- One of two blades on a quadcopter rotor that turns anticlockwise seen from above. Two such rotors per aircraft, so 400,000 blades a year.
- Datum: the hinge post's axis and the middle of its gap.
- The post is 3.0 across and 7.5 from the rotor axis. Bar and clip leave a gap of 1.8. The blade must swing freely, so that it folds by hand and flies out by itself.
- Lift: about 0.4 N at 7,330 rpm.
- Neighbouring rotor axes are 182.5 apart.
- Folded, the blade lies over the aircraft's roof, which comes to 4.5 below the datum.
- It will hit furniture and fingers, and parents replace it at home.

Polypropylene bends on a knock where a stiffer plastic would snap, and it moulds well in thin sections.

The root is an eye 6.6 mm across and 1.6 thick with a 3.2 mm hole, which leaves 0.2 of play on the post and in the gap. Only the spin holds the blade out. It weighs about 0.64 g with its centre some 36 mm from the rotor axis, so at full speed it pulls outward with 0.00064 × 0.036 × 768² = 14 N, against 0.4 N of lift.

The tip lies 60.5 mm from the hinge, or 68 from the rotor axis, well clear of the next rotor. The chord grows to 15.5 mm at mid-blade and tapers to 3.5. The pitch falls from 21° to 12° at the tip, where the air meets the blade faster. The section is cambered, with a round nose and a 0.3 mm trailing edge that still fills. At its steepest the blade hangs about 2.9 mm below the datum, so it clears the roof when folded.

Without a mark, nothing would tell this blade from blade A, its mirror image on the two clockwise rotors. Both fit the same post, and a parent who mixes them up gets a blade that pushes down, so the aircraft can tip over at take-off. The upper side therefore carries a raised B, 4 mm high and 0.2 mm proud, 16 mm from the hinge, and blade A's designer is asked for an A of the same size in the same place. The parent matches the letter to the old blade, or to the other one on the rotor, and sees which side goes up, since the eye fits either way. The letter's sides stand upright, so that it leaves the mould with the blade.

CAD program (CadQuery, mm):

```python
"""Blade B. The mirror image of blade A, but for its letter."""

import math
import cadquery as cq

HINGE_D = 3
HINGE_PLAY = 0.2
ROOT_R = 3.3
ROOT_T = 1.6
BLADE_ROWS = [(2, 4.6, 0, 1.4, 0), (6.5, 5.6, 0, 1.4, 0), (12, 10.5, 17, 1.35, 0.4), (20, 15, 21, 1.3, 0.8), (30, 15.5, 18.5, 1.2, 0.9),
              (42, 13.5, 15.5, 1.1, 0.8), (52, 10.5, 13.5, 1, 0.6), (58, 7, 12.5, 0.9, 0.3), (60.5, 3.5, 12, 0.85, 0.1)]  # from the hinge, chord, pitch angle, thickness, camber
BLADE_EDGE, BLADE_TAPER, BLADE_BACK = 0.3, 1.4, 0.8  # the trailing edge, and the length and root of the wedge that runs out to it
BLADE_SECTION = [(0.62, 1), (0.86, 0.87), (0.97, 0.5)]  # from there to the round nose: part of the chord, part of the thickness
LETTER_X, LETTER_H = 16, 0.2  # from the hinge, and how far it stands proud
LETTER = [(-1.4, -2), (0.9, -2), (1.4, -1.5), (1.4, -0.4), (1.1, 0), (1.4, 0.4), (1.4, 1.5), (0.9, 2), (-1.4, 2)]  # outline of the B
LETTER_EYE, LETTER_PITCH = (1.6, 1.1), 1.7  # its two openings


def polar(radius, degrees, centre=(0, 0)):
    return centre[0] + radius * math.cos(math.radians(degrees)), centre[1] + radius * math.sin(math.radians(degrees))


def blade_chord(row, hand):
    """Trailing edge, crown and leading edge of the mean line at one row; hand 1 turns anticlockwise seen from above."""
    x, chord, pitch, _, camber = row
    return [cq.Vector(x, hand * y, z) for y, z in (polar(-chord / 2, pitch), polar(camber, pitch + 90, polar(chord / 12, pitch)), polar(chord / 2, pitch))]


def blade_section(row, hand):
    """A cambered aerofoil with a round nose and a fine trailing edge."""
    mean = cq.Edge.makeSpline(blade_chord(row, hand), parameters=[0, 7, 12])
    stations = [(0, BLADE_EDGE), (BLADE_TAPER / row[1], BLADE_BACK), *((at, part * row[3]) for at, part in BLADE_SECTION)]
    upper, lower = ([mean.positionAt(at) + cq.Vector(0, 0, way * t / 2 / abs(mean.tangentAt(at).y)) for at, t in stations] for way in (1, -1))
    steps = [math.sqrt(1 - at) for at, _ in stations[1:]]
    skin = cq.Edge.makeSpline([*upper[1:], mean.positionAt(1), *reversed(lower[1:])], parameters=[*(-s for s in steps), 0, *reversed(steps)])
    return cq.Wire.assembleEdges([skin, *cq.Wire.makePolygon([lower[1], lower[0], upper[0], upper[1]]).Edges()])


hand = 1
blade = cq.Solid.makeLoft([blade_section(row, hand) for row in BLADE_ROWS])

letter = (
    cq.Workplane("XY")
    .center(LETTER_X, 0)
    .polyline(LETTER)
    .close()
    .rarray(1, LETTER_PITCH, 1, 2)
    .rect(*LETTER_EYE)
    .extrude(4)
)

part = (
    cq.Workplane("XY")
    .workplane(offset=-ROOT_T / 2)
    .circle(ROOT_R)
    .circle((HINGE_D + HINGE_PLAY) / 2)
    .extrude(ROOT_T)
    .union(cq.Workplane(obj=blade))
    # The letter tells it from blade A; its face follows the blade's upper side
    .union(letter.intersect(cq.Workplane(obj=blade.moved(cq.Location((0, 0, LETTER_H))))))
)

result = part
```
